Inside the nose of an outdoor sweeper, a shelf is needed on top of a steel bulkhead, 3 mm thick and 510 wide at its top edge, to carry the lamps, a visor, a camera and the catch of the hood's lock. Measured from the bulkhead's front face, the body's outline has its tip 41 ahead, a bow of radius 1,300, corners of 170 and a half width of 433; two lamps, 40 deep, follow it round the corners to 132 behind, each held by M5 screws from above at 8 ahead, 150 from the centre, and 78 behind, 378 out, while the visor's M4 screws lie 15 ahead, ±80, and the camera's, from below, 15 ahead, ±30. The catch stands 40 to 75 behind, 20 right of centre, and a tug on the locked hood pulls it up with 200 N at its hook, 75 behind; 200 shelves a year.

Everything here sits at one height along the nose, so one flat crescent carries it all: S235, 3.04 mm, laser cut and welded onto the bulkhead.

Its front edge follows the body's outline 14 mm further in at the sides and 15 at the tip, which hides it under the lamps. In the middle the rear edge lies 83 behind the bulkhead's face, just past the catch. Beyond 300 mm from the centre it steps back to 134, so that the lamps are supported to their ends.

The lock's pull acts about 75 mm behind the bulkhead's face: 200 N × 75 mm = 15 N m. Spread over some 100 mm of plate, that is 97 MPa, well under the steel's 235.

The lamp and visor holes are 7 and 6 mm, to take the collars of M5 and M4 weld nuts underneath, because nobody can hold a loose nut there. The camera's two holes are plain 4.5 mm clearance holes.

The part in build123d (millimetres):

```python
"""Brow plate. The nose points to -x, the right side is +y; the origin is on the floor under the rear axle, so the bulkhead's front face lies at x = -878 and its top edge at the plate's underside, z = 762.96."""

import math
from build123d import *

SHEET = 3.04
WELD_NUTS = {4: (9, 3.5, 6), 5: (10, 4, 7), 6: (11, 5, 8), 8: (14, 6.5, 10.5)}  # DIN 929: across flats, height, hole in the sheet
BELT = 483  # top of the deck, where the shell stands
NOSE_R, TAIL_R, NOSE_CORNER, TAIL_CORNER = 1300, 3000, 170, 60  # radii in plan
BODY_Y, SIDE_LEAN, WAIST, UPPER_LEAN = 440, 0.025, 770, 0.23  # half width at the belt; the flank leans in more above the waist
WALL_ROWS = [(BELT, -996, 389), (540, -993, 399), (598, -982, 409), (655, -963, 414), (713, -940, 415), (WAIST, -917, 413)]  # z, nose, tail
TOP_ROW = (1000, -835, 388)
LAMP_Z = 766
LAMP_END = -744
BROW_SCREWS = (-893, 30, 80)
LAMP_SCREWS = [(-886, 150), (-800, 378)]
Z = Vector(0, 0, 1)


def corners(points, grow=0.0):
    """Start, middle and end of each corner of a closed outline (u, v, radius), moved outward by grow. A sharp corner is one point."""
    p = [Vector(*q[:2]) for q in points]
    hand = math.copysign(1, sum(a.cross(b).Z for a, b in zip(p, p[1:] + p[:1])))
    out = []
    for k, q in enumerate(points):
        a, b = (p[k] - p[k - 1]).normalized(), (p[(k + 1) % len(p)] - p[k]).normalized()
        turn = math.atan2(a.cross(b).Z, a.dot(b)) * hand
        away = (a + b).normalized().cross(Z) * hand
        tip = p[k] + away * (grow / math.cos(turn / 2))
        r = (q[2] if len(q) > 2 else 0) + math.copysign(1, turn) * grow
        reach = r * abs(math.tan(turn / 2))
        out.append([tip - a * reach, tip - away * math.copysign(r / math.cos(turn / 2) - r, turn), tip + b * reach] if r > 0.01 else [tip])
    return out


def outline(points, grow=0.0):
    """A face of straight sides and rounded corners."""
    ends = corners(points, grow)
    edges = []
    for c, after in zip(ends, ends[1:] + ends[:1]):
        if len(c) == 3:
            edges.append(Edge.make_three_point_arc(*c))
        if (after[0] - c[-1]).length > 1e-6:
            edges.append(Edge.make_line(c[-1], after[0]))
    face = Face(Wire(edges))
    return face if face.normal_at().Z > 0 else Face(Wire([e.reversed() for e in edges[::-1]]))


def window(*outlines):
    add([outline(points) for points in outlines], mode=Mode.SUBTRACT)


def holes(points, d):
    with Locations(*points):
        Circle(d / 2, mode=Mode.SUBTRACT)


def flank_y(z):
    return BODY_Y - SIDE_LEAN * (min(z, WAIST) - BELT) - UPPER_LEAN * max(z - WAIST, 0)


def plan(z, nose, side, tail, inset=0.0):
    """The outline from above: bowed nose and tail, straight flanks, round corners."""
    edges, ends = [], []
    for x, way, bow, r in ((nose, -1, NOSE_R - inset, NOSE_CORNER - inset), (tail, 1, TAIL_R - inset, TAIL_CORNER - inset)):
        centre, a = x - way * bow, math.asin((side - r) / (bow - r))
        cx = centre + way * (bow - r) * math.cos(a)
        on = lambda t, s: (cx + way * r * math.cos(t), s * (side - r + r * math.sin(t)), z)
        edges.append(Edge.make_three_point_arc(on(a, -way), (x, 0, z), on(a, way)))
        edges += [Edge.make_three_point_arc(on(a, s), on(a / 2 + math.pi / 4, s), on(math.pi / 2, s)) for s in (-1, 1)]
        ends.append(cx)
    return Wire(edges + [Edge.make_line((ends[0], s * side, z), (ends[1], s * side, z)) for s in (-1, 1)])


def wall_at(z):
    """Nose and tail of the upper body at a height, with their slopes."""
    rows = WALL_ROWS + [TOP_ROW]
    a, b = next((a, b) for a, b in zip(rows, rows[1:]) if z <= b[0])
    slopes = [(b[k] - a[k]) / (b[0] - a[0]) for k in (1, 2)]
    return a[1] + slopes[0] * (z - a[0]), a[2] + slopes[1] * (z - a[0]), *slopes


def wall_plan(z, inset=0.0):
    nose, tail, nose_slope, tail_slope = wall_at(z)
    lean = UPPER_LEAN if z > WAIST else SIDE_LEAN
    return plan(z, nose + inset * math.hypot(1, nose_slope), flank_y(z) - inset * math.hypot(1, lean), tail - inset * math.hypot(1, tail_slope), inset)


x, camera, visor = BROW_SCREWS
with BuildPart() as plate:
    with BuildSketch(Plane.XY.offset(LAMP_Z - SHEET)):
        add(Pos(0, 0, -LAMP_Z) * Face(wall_plan(LAMP_Z, 14)))
        window([(LAMP_END, 500), (LAMP_END, 345), (-795, 300, 30), (-795, -300, 30), (LAMP_END, -345), (LAMP_END, -500), (600, -500), (600, 500)])
        holes([(u, s * v) for u, v in LAMP_SCREWS for s in (-1, 1)], WELD_NUTS[5][2])
        holes([(x, s * visor) for s in (-1, 1)], WELD_NUTS[4][2])
        holes([(x, s * camera) for s in (-1, 1)], 4.5)
    extrude(amount=SHEET)

result = plate.part
```
